This hollow shaft is a robot's forearm: it turns about its own length and carries the wrist. Along its axis from the elbow, in mm, it runs in bearings of 120 bore at −154 to −125 and 140 bore at 190 to 222. Seal lips of 100 and 160 run near −259 and 235. A driving gear of 112 bore, shrunk on and with a 20 wide key, sits at −228 to −184, and an M110 × 2 nut behind it. The wrist's face lies at 667.5, with a 140 recess, and with twelve M10 threads and two 8 mm dowels on a 206 circle. Bundles of 48 and 18 enter at the rear; the larger leaves sideways between 330 and 600, the other runs on to the wrist. A liner is held to the rear end, at −272, by three M4 screws on a 90 circle. Inside, at 548, a clamp for the smaller bundle stands 70 from the axis on two M6 screws 46 apart, and one M8 screw holds a plate outside it. An 8 mm gauge pin enters from the side at 255. Bearings and gear must pass on from the rear. The gear brings up to 3,400 Nm, and the load bends the shaft with 4,500 Nm at the front bearing. Make 400 a year.

A hollow shape with windows, a flange and many diameters suits a casting. I use ductile iron, sand cast with one core held at both ends, then turned, with the journals ground.

The diameters fall from front to rear, 160, 140, 126, 120, 112, 110 and 100 mm, so each bearing and the gear slides over what lies behind its seat.

The rear seal goes on lip first. The tail's 1 mm chamfer leaves 98 mm at the end, where the lip needs a cone that starts near 94 mm, or it can be folded or cut. So deep a cone would reach the liner's threads, so the seal goes on over a thin tapered sleeve, 94 mm at its nose, which is then drawn off to the rear. Each new seal needs the sleeve again.

The bore is 80 mm at the rear, 100 mm between the bearings and about 160 mm in front, where the tube is 184 mm outside with an 11 mm wall. An 84 mm wide window lets the large bundle out.

Bending is worst just behind the front bearing, where the tube is 126 mm outside and about 106 mm inside. Its section modulus there is 98,000 mm³, so the stress is 4,500,000 / 98,000 = 46 MPa.

The 226 mm flange is 18 mm thick, with a spigot for the wrist's recess. Two dowel holes, not opposite each other, let the wrist go on one way only. A rear face left as cast would be too rough and uneven a seat for the twelve screw heads. So the flange is cast 3 mm thicker there and turned back to 18 mm, in to a diameter of 186 mm, which clears the heads by 2 mm.

CAD program (CadQuery, mm):

```python
"""Arm tube."""

import math
import cadquery as cq

FOREARM = 1182.5
STOCK = 3  # on the machined faces of castings
LEAD_IN = 1
PLAY = 0.05  # off the shaft of a running or slip fit
BEARING_PRESS = 0.025
SHRINK = 0.06  # onto a ground shaft whose wheel goes on warm


def polar(r, angle):
    return (r * math.cos(math.radians(angle)), r * math.sin(math.radians(angle)))


def spun(*corners):
    """A cast round about Z, from anticlockwise corners (radius, height, edge radius); the first corner is sharp."""
    section = cq.Workplane("YZ").moveTo(*corners[0][:2])
    for before, (x, y, r), after in zip(corners, corners[1:], corners[2:] + corners[:1]):
        if not r:
            section = section.lineTo(x, y)
            continue
        here = cq.Vector(x, y)
        a, b = ((cq.Vector(*p[:2]) - here).normalized() for p in (before, after))
        sine = abs(a.cross(b).z)
        reach = r * (1 + a.dot(b)) / sine
        centre = here + (a + b) * (r / sine)
        start, end = here + a * reach, here + b * reach
        middle = centre + (here - centre).normalized() * r
        section = section.lineTo(start.x, start.y).threePointArc((middle.x, middle.y), (end.x, end.y))
    return section.close().revolve(360, (0, 0, 0), (0, 1, 0))


def stepped(outside, lead=LEAD_IN):
    """The half section of a turned piece, from steps (diameter, from, to), with a lead-in on each outer corner."""
    corners = [(d / 2, z) for d, a, b in outside for z in (a, b)] + [(0, outside[-1][2]), (0, outside[0][1])]
    section = []
    for before, here, after in zip(corners[-1:] + corners, corners, corners[1:] + corners[:1]):
        a, b = cq.Vector(*before) - cq.Vector(*here), cq.Vector(*after) - cq.Vector(*here)
        if here[0] and b.cross(a).z > 0:
            size = min(lead, a.Length / 2.5, b.Length / 2.5)
            section += [(cq.Vector(*here) + v.normalized() * size).toTuple()[:2] for v in (a, b)]
        else:
            section.append(here)
    return section


def blind_hole(d, depth, pilot, drilled, point=140):
    """A reamed or tapped hole down from the origin, with the end of its drilled pilot."""
    tip = pilot / 2 * math.tan(math.radians(90 - point / 2))
    return (
        cq.Workplane("XZ")
        .polyline([(0, 0), (d / 2, 0), (d / 2, -depth), (pilot / 2, -depth), (pilot / 2, -drilled), (0, -drilled - tip)])
        .close()
        .revolve(360, (0, 0, 0), (0, 1, 0))
        .val()
    )


DOWEL_D, DOWEL_LENGTH = 8, 20
FRONT_BEARING_X, FRONT_BEARING_WIDTH = 190, 32
WHEEL_FACE = -184

WRIST_NECK = -515  # from the wrist centre
TUBE_FACE = FOREARM + WRIST_NECK
TUBE_TAIL, TUBE_RADIUS, TUBE_FLANGE, TUBE_SPIGOT = -272, 92, 226, 140
WRIST_GRIP = 18
TUBE_JOURNALS = [
    (100, TUBE_TAIL, -250),
    (110, -250, -226),
    (112 + 1.5 * SHRINK, -226, WHEEL_FACE),
    (120 - 0.02, WHEEL_FACE, -115),
    (126, -115, 185),
    (140 + BEARING_PRESS, 185, FRONT_BEARING_X + FRONT_BEARING_WIDTH),
    (160, FRONT_BEARING_X + FRONT_BEARING_WIDTH, 248),
]
FLANGE_BACK, FLANGE_ROOT = TUBE_FACE - WRIST_GRIP, 186  # the wrist's screw heads bear on the flange's back, which is turned in to this diameter
# The rear seal goes on over a tapered sleeve, as a cone for its lip would reach the liner's threads
TUBE_SECTION = stepped([
    *TUBE_JOURNALS,
    (TUBE_FLANGE, 248, FLANGE_BACK - 2 * STOCK),
    (FLANGE_ROOT, FLANGE_BACK - 2 * STOCK, FLANGE_BACK),
    (TUBE_FLANGE, FLANGE_BACK, TUBE_FACE),
    (TUBE_SPIGOT - 3 * PLAY, TUBE_FACE, TUBE_FACE + 6),
])
TUBE_WINDOWS = [(120, 70, 396, 454), (-120, 84, 380, 545)]  # reach along X, width, and the centres of the ends
TUBE_PAD_Z, TUBE_PAD_TOP, TUBE_LEDGE = 548, 94, 70
WRIST_DOWELS = [polar(103, angle) for angle in (0, -150)]  # not opposite, so that the wrist goes on one way only
LINER_M, LINER_PITCH, LINER_THREAD = 4, 0.7, 7.4  # the liner keeps the cables off the iron where the tube is narrow
TUBE_WAIST = 100

# The cast outside, with the pad for the cable clamp
back, top = FLANGE_BACK - STOCK, TUBE_FACE + 6 + STOCK
skin = spun(
    (0, TUBE_TAIL - STOCK, 0),
    (TUBE_RADIUS + 5, TUBE_TAIL - STOCK, 0),
    (TUBE_RADIUS + 5, 262, 6),
    (TUBE_RADIUS, 280, 30),
    (TUBE_RADIUS - 2, back, 4),
    (TUBE_FLANGE / 2 + STOCK, back, 0),
    (TUBE_FLANGE / 2 + STOCK, top, 0),
    (0, top, 0),
)
pad = (
    cq.Workplane("YZ", origin=(TUBE_PAD_TOP - 20, 0, TUBE_PAD_Z))
    .sketch()
    .rect(70, 66)
    .vertices()
    .fillet(10)
    .finalize()
    .extrude(20, taper=6)
)

# The turned journals and flange
turned = cq.Workplane("YZ").polyline(TUBE_SECTION).close().revolve(360, (0, 0, 0), (0, 1, 0))
relief = cq.Workplane("XY", origin=(0, 0, -230)).circle(117 / 2).circle(107 / 2).extrude(4)

# The cored inside, with the windows, less the ledge under the pad
room = spun(
    (0, -300, 0),
    (40, -300, 0),
    (40, -150, 20),
    (TUBE_WAIST / 2, -100, 20),
    (TUBE_WAIST / 2, 170, 40),
    (60, 222, 30),
    (TUBE_RADIUS - 11, 272, 30),
    (TUBE_RADIUS - 13, TUBE_FACE - 25, 12),
    (58, TUBE_FACE - 12, 5),
    (58, 700, 0),
    (0, 700, 0),
)
for reach, width, low, high in TUBE_WINDOWS:
    room = room.union(
        cq.Workplane("YZ", origin=(0, 0, (low + high) / 2)).slot2D(high - low + width, width, 90).extrude(reach)
    )
room = room.cut(cq.Workplane("YZ", origin=(TUBE_LEDGE, 0, TUBE_PAD_Z)).rect(120, 36).extrude(30))

tube = skin.union(pad).intersect(turned.cut(relief)).cut(room)

# Key seat of the wheel
tube = tube.cut(cq.Workplane("YZ", origin=(48.5, 0, -205)).slot2D(40, 20, 90).extrude(12))

# Wrist screws and dowels
face = cq.Workplane("XY", origin=(0, 0, TUBE_FACE))
dowel_depth = DOWEL_LENGTH / 2 + 0.5
dowel_hole = blind_hole(DOWEL_D, dowel_depth, DOWEL_D - 0.3, dowel_depth + 2)
tube = tube.cut(face.polarArray(103, 15, 360, 12).circle(11 / 2).extrude(-WRIST_GRIP))
tube = tube.cut(face.pushPoints(WRIST_DOWELS).eachpoint(lambda place: dowel_hole.moved(place), True))

# Liner screws
liner_hole = blind_hole(LINER_M, LINER_THREAD, LINER_M - LINER_PITCH, LINER_THREAD + 3 * LINER_PITCH)
tail = cq.Workplane(cq.Plane((0, 0, TUBE_TAIL), (1, 0, 0), (0, 0, -1)))
tube = tube.cut(
    tail.pushPoints([polar(45, angle) for angle in (0, 120, 240)]).eachpoint(lambda place: liner_hole.moved(place), True)
)

# One of a pair on neighbouring links. A gauge with two pins enters both only when the axis between them stands at zero
gauge_hole = blind_hole(DOWEL_D, 11, DOWEL_D - 0.3, 13)
tube = tube.cut(
    cq.Workplane("YZ", origin=(TUBE_RADIUS + 5, 0, 255))
    .pushPoints([(0, 0)])
    .eachpoint(lambda place: gauge_hole.moved(place), True)
)

# Threads through the pad, for its own screw and those of the cable clamp
pad_face = cq.Workplane("YZ", origin=(TUBE_PAD_TOP, 0, TUBE_PAD_Z))
tube = tube.cut(pad_face.circle(8 / 2).extrude(TUBE_LEDGE - TUBE_PAD_TOP))
tube = tube.cut(pad_face.pushPoints([(-23, 0), (23, 0)]).circle(6 / 2).extrude(TUBE_LEDGE - TUBE_PAD_TOP))

result = tube
```
